Nine crossbars, pulled by two roller chains, move short steel chips along the floor of a conveyor's trough. Each carries one of these blades on its front.
- Datum: the centre line and the chains' pitch line. The floor lies 14.0 mm below it; leave about 1 mm.
- The crossbar's flat front is 180 mm wide and ends 10 mm below the pitch line. It has holes for M5 screws 2 mm below that line, 40 and 78 mm to each side.
- Chain pins end 92.5 mm from the centre line, and the link plates reach 6 mm below the pitch line. On the floor, rails 6 mm high start at 97 mm. The chains drift 1.5 mm sideways.
- Seven blades a minute must bring 25 litres an hour: 25/420 = 0.06 litre each.
- A jam loads one blade with up to 1200 N, forwards or in reverse.
- Chips grind at the edge, in coolant; blades are replaced when worn.
- 2700 a year.

Wear decides the material: C45, hardened and tempered to 52 HRC. The blade is a flat 3 mm plate, laser-cut, so nothing has to be bent and a worn one is cheap to replace.

It should sweep as much floor as the chains allow. Above, it is 180 mm wide and clears the pins by 2.5 mm. Below the link plates a foot 4 mm high widens to 188 mm. It ends 3 mm from each rail, or 1.5 mm at full drift.

The height is 23 mm. If chips heap at 35°, a blade pushes ½ × 23²/tan 35° × 188 = 71,000 mm³, or 0.07 litre; that is to be tested.

Forwards, the crossbar backs the blade to within 3 mm of its edge. In reverse only the four screws hold it: 1200 N along the whole edge gives 1200 × 11/(158 × 3²/6) = 56 N/mm² at their holes. A corner caught alone is far worse, so the outer screws sit only 16 mm from the foot's ends.

CAD program (build123d, mm):

```python
"""Scraper blade. Hardened; its foot reaches under the chains, to the rails.
Y = 0 is its lower edge, 13 mm below the chains' pitch line; Z = 0 is its front face."""

from build123d import *

SIDES = (-1, 1)
CLEARANCE = {4: 4.5, 5: 5.5, 6: 6.6, 8: 9}
WIDTH = 230
WALL = 3
HALF = WIDTH / 2
INSIDE = HALF - WALL
FLIGHT_WIDTH = 180
FLIGHT_SCREW = 5
BLADE_HEIGHT, BLADE_REACH, BLADE_SCREW_Z = 23, 13, -2
BLADE_SCREWS = [side * x for side in SIDES for x in (40, 78)]  # the outer pair holds the blade's corners in reverse
BLADE_FOOT, BLADE_GAP, BLADE_CORNER = 4, 3, 1.5
RAIL_WIDTH = 15

with BuildPart() as part:
    with BuildSketch() as outline:
        Rectangle(FLIGHT_WIDTH, BLADE_HEIGHT, align=(Align.CENTER, Align.MIN))
        Rectangle(2 * (INSIDE - RAIL_WIDTH - BLADE_GAP), BLADE_FOOT, align=(Align.CENTER, Align.MIN))
        fillet(outline.vertices().filter_by_position(Axis.Y, BLADE_FOOT, BLADE_HEIGHT), BLADE_CORNER)
    extrude(amount=WALL)
    with Locations([(x, BLADE_REACH + BLADE_SCREW_Z) for x in BLADE_SCREWS]):
        Hole(CLEARANCE[FLIGHT_SCREW] / 2)

result = part.part
```
